Housing for a toy's three-stage wheel drive. The same piece serves left and right, turned half round. Millimetres: (across, up) from the wheel axle; z outward from the toy's middle.

- Axle: 1.5 dia, (0,0), from z 11.7.
- Gear pins: 0.8×6, fixed, at (−3.5,6.1) and (3.4,7.3), from z 11.3.
- Gears: 11.8 dia. Back faces: z 15.4 on the axle, 14.1 and 12.8 on the pins.
- Motor: can 6×12 at (8.8,11.9), front face z 11.6, fitted from inside with a 3.5 dia pinion on.
- Opposite unit's motor: ends at z 0.4, at (−8.8,11.9), leads 1.2 to either side of its centre. Keep it from backing out.
- Lid: z 17.3, pegs 1.3×2.2 at (±6.3,−4.8), 1.4 screw at (−1.3,13.6).
- Toy's floor: 6.3 below the axle.
- Motor stall 0.45 mN m; 0.6 N on the axle's inner end.
- 400,000 a year.

A press fit holds the motor, and that decides the material. The sleeve is 5 mm long with a 5.91 mm bore, gripping over 3 mm. With its tolerance the can is 0.06 to 0.15 mm oversize, up to 2.6 % stretch, which PP bears.

The case is injection moulded: three round rooms of 6.25 mm radius run together like a clover leaf, with 0.7 mm walls. The gears, of 5.9 mm radius, turn freely in them. Below the axle there is no height for a wall, so the case is open there, 7.2 mm wide, and the toy's floor closes it.

A 4 mm hole lets the pinion through and leaves a shoulder for the motor's face. The gear pins stand in blind 0.79 mm holes, and spacers set the height of the two gears on them. The axle's gear has no spacer: its hub runs against the lid.

A slim post reaches to z 0.7, 0.3 mm behind the other unit's motor and beside its leads. The gate sits on a small tab, so its scar stays clear of the lid.

CAD program (CadQuery, mm):

```python
"""Gear case."""

from math import cos, radians, sin, tan
import cadquery as cq

WALL = 0.9
CASE_WALL = 0.7
SHUT_OFF = 4  # draft of the edges of windows and steps, beside which the halves of a mould shut on each other
PLAY = 0.2  # running fits, on the diameter
WHEEL_D = 18
WHEEL_Z = WHEEL_D / 2
PILOT_D = 1.1
BOSS_D = 2.8
BELLY_Z = 1.8
FLOOR_Z = BELLY_Z + WALL
MODULE = 0.3
PINION_TEETH = 9
GEAR_TEETH = 38
CENTRES = MODULE * (PINION_TEETH + GEAR_TEETH) / 2
TRAIN_TURNS = (120, 10, 40)  # from the axle to the slow gear, to the fast gear, to the motor; the fast pinion clears the axle gear by 0.5
PINION_W = 1.3
GEAR_ROOM = 6.25
CASE_Z, LID_Z = 11.6, 17.3
FAST_Z = 12.8
SLOW_Z = FAST_Z + PINION_W
END_PLAY, SPACER_D, SPACER_SHIFT = 0.1, 2.8, 0.4  # spacers lean away from the next gear
PIN_D = 0.8
PIN_Z = 11.3
AXLE_D = 1.5
AXLE_PLAY = 0.12
TIGHT = 0.01
MOTOR_TIGHT = 0.09
CASE_FOOT = 7.8
CASE_SCREW = (-1.3, 13.6)
GATE_TAB = (1, 2, 1)  # on the case's rim, it keeps the gate's scar off the lid: length, width, thickness
CASE_PEGS, CASE_PEG_D, CASE_PEG_L = [(6.3, -4.8), (-6.3, -4.8)], 1.3, 2.2
DRIVE_MOTOR = (6, 12, 0.8, 4.5, 2.2)  # can diameter and length, shaft diameter and length, nose
SLEEVE_L = 5
KEEPER_D, KEEPER_GAP, KEEPER_OFF = 1.4, 0.3, (2.6, -1)  # a pin behind each motor, clear of its leads, keeps it in its seat; from the motor's axis


def slope(angle):
    return tan(radians(angle))


def level(box, z, by=0.0, size=0):
    """The box (x0, x1, y0, y1) as a wire at height z, drawn in by so much, each corner blended over its size."""
    x0, x1, y0, y1 = box[0] + by, box[1] - by, box[2] + by, box[3] - by
    if not size:
        return cq.Wire.makePolygon([cq.Vector(x, y, z) for x, y in ((x0, y0), (x1, y0), (x1, y1), (x0, y1))], close=True)
    s = size - by
    return (
        cq.Workplane("XY", origin=(0, 0, z))
        .moveTo(x0 + s, y0)
        .lineTo(x1 - s, y0)
        .bezier([(x1, y0), (x1, y0 + s)], includeCurrent=True)
        .lineTo(x1, y1 - s)
        .bezier([(x1, y1), (x1 - s, y1)], includeCurrent=True)
        .lineTo(x0 + s, y1)
        .bezier([(x0, y1), (x0, y1 - s)], includeCurrent=True)
        .lineTo(x0, y0 + s)
        .bezier([(x0, y0), (x0 + s, y0)], includeCurrent=True)
        .close()
        .val()
    )


def tower(box, z, z0, z1, draft, size=0):
    """A drafted prism from z0 to z1 that has the box's outline at height z; it narrows upward if the draft is positive."""
    return cq.Solid.makeLoft([level(box, end, (end - z) * slope(draft), size) for end in (z0, z1)], True)


def post(x, y, z0, z1, d, draft=1.0):
    """A round post or core pin, d across at z1, that widens toward z0."""
    height = abs(z1 - z0)
    base, way = cq.Vector(x, y, z0), cq.Vector(0, 0, 1 if z1 > z0 else -1)
    if not draft:
        return cq.Solid.makeCylinder(d / 2, height, base, way)
    return cq.Solid.makeCone(d / 2 + height * slope(draft), d / 2, height, base, way)


def group(*solids):
    return cq.Workplane("XY").newObject(list(solids))


def motor_seat(d, mouth, floor, land=3):
    """A socket for a motor can. It grips over a straight land at its floor; from there it opens with draft, and three ribs steady the can."""
    rib = tower((0, d, -0.4, 0.4), floor, mouth + 0.6, floor, 1)
    ribs = [rib.rotate(cq.Vector(0, 0, 0), cq.Vector(0, 0, 1), turn) for turn in (90, 210, 330)]
    return (
        group(post(0, 0, mouth - 1, floor - land, d - MOTOR_TIGHT, 1.5))
        .cut(group(*ribs))
        .union(group(post(0, 0, mouth, floor, d - MOTOR_TIGHT, 0)))
    )


def spacer(at, away, z0, z1):
    lean = (cq.Vector(*at) - cq.Vector(*away)).normalized() * SPACER_SHIFT
    return post(at[0] + lean.x, at[1] + lean.y, z0, z1, SPACER_D)


def train():
    """Centres of the axle, the slow gear, the fast gear and the motor."""
    centres = [(0, 0)]
    for turn in TRAIN_TURNS:
        centres.append((centres[-1][0] + CENTRES * cos(radians(turn)), centres[-1][1] + CENTRES * sin(radians(turn))))
    return centres


def case_lobes():
    """The clover leaf round the gears: centre and diameter of each lobe."""
    *gears, motor = train()
    return [*[(at, 2 * (GEAR_ROOM + CASE_WALL)) for at in gears], (motor, DRIVE_MOTOR[0] + 2 * CASE_WALL + 0.5), (CASE_SCREW, BOSS_D)]


def gate_tab():
    (x, y), d = case_lobes()[3]
    length, width, thick = GATE_TAB
    return tower((x + d / 2 - CASE_WALL / 2, x + d / 2 + length, y - width / 2, y + width / 2), LID_Z, LID_Z - thick, LID_Z, -3)


def case_foot():
    """The opening under the axle gear, which the chassis floor closes."""
    floor, inside = FLOOR_Z - WHEEL_Z, CASE_Z + CASE_WALL
    return tower((-3.6, 3.6, floor - 1, floor + 2), inside, inside, LID_Z + 1, -SHUT_OFF)


def make_gear_case():
    axle, slow, fast, motor = train()
    floor, inside = FLOOR_Z - WHEEL_Z, CASE_Z + CASE_WALL
    can, sleeve = DRIVE_MOTOR[0], CASE_Z - SLEEVE_L
    return (
        group(tower((-CASE_FOOT, CASE_FOOT, floor - 2, -3), LID_Z, CASE_Z, LID_Z, -1, 0.8))
        .union(group(*[post(*at, LID_Z, CASE_Z, d) for at, d in case_lobes()], gate_tab()))
        .cut(group(tower((-20, 20, floor - 5, floor), LID_Z, CASE_Z - 1, LID_Z + 1, 0.7)))
        .cut(group(*[post(*at, LID_Z + 1, inside, 2 * GEAR_ROOM) for at in (axle, slow, fast)], post(*motor, LID_Z + 1, inside, can), case_foot()))
        .cut(group(*[post(*at, CASE_Z - 1, LID_Z - CASE_PEG_L - 0.3 - CASE_WALL, CASE_PEG_D + 0.1, 2) for at in CASE_PEGS]))  # cores the corners
        .union(group(spacer(slow, fast, inside, SLOW_Z - END_PLAY), post(*fast, inside, FAST_Z - END_PLAY, SPACER_D), post(*axle, inside, FAST_Z - END_PLAY, BOSS_D)))
        .union(group(post(*motor, CASE_Z, sleeve, can + 2 * CASE_WALL + 0.1)))
        .cut(motor_seat(can, sleeve, CASE_Z).translate((*motor, 0)))
        .union(group(post(KEEPER_OFF[0] - motor[0], KEEPER_OFF[1] + motor[1], CASE_Z, DRIVE_MOTOR[1] - CASE_Z + KEEPER_GAP, KEEPER_D, 0.8)))  # behind the other unit's motor
        .union(group(*[post(*at, CASE_Z, PIN_Z - 0.1 - CASE_WALL, PIN_D + 2 * CASE_WALL, 5) for at in (slow, fast)]))  # the pins stand in blind holes
        .cut(group(*[post(*at, PIN_Z - 0.1, LID_Z, PIN_D - TIGHT, 0) for at in (slow, fast)]))
        .cut(group(*[post(*at, CASE_Z - 1, LID_Z, d, 0) for at, d in ((motor, 4), (axle, AXLE_D + AXLE_PLAY))]))
        .cut(group(*[post(*at, LID_Z + 1, LID_Z - CASE_PEG_L - 0.3, CASE_PEG_D + PLAY / 2, 0) for at in CASE_PEGS]))
        .cut(group(post(*CASE_SCREW, inside, LID_Z + 1, PILOT_D, 0)))
    )


result = make_gear_case()
```
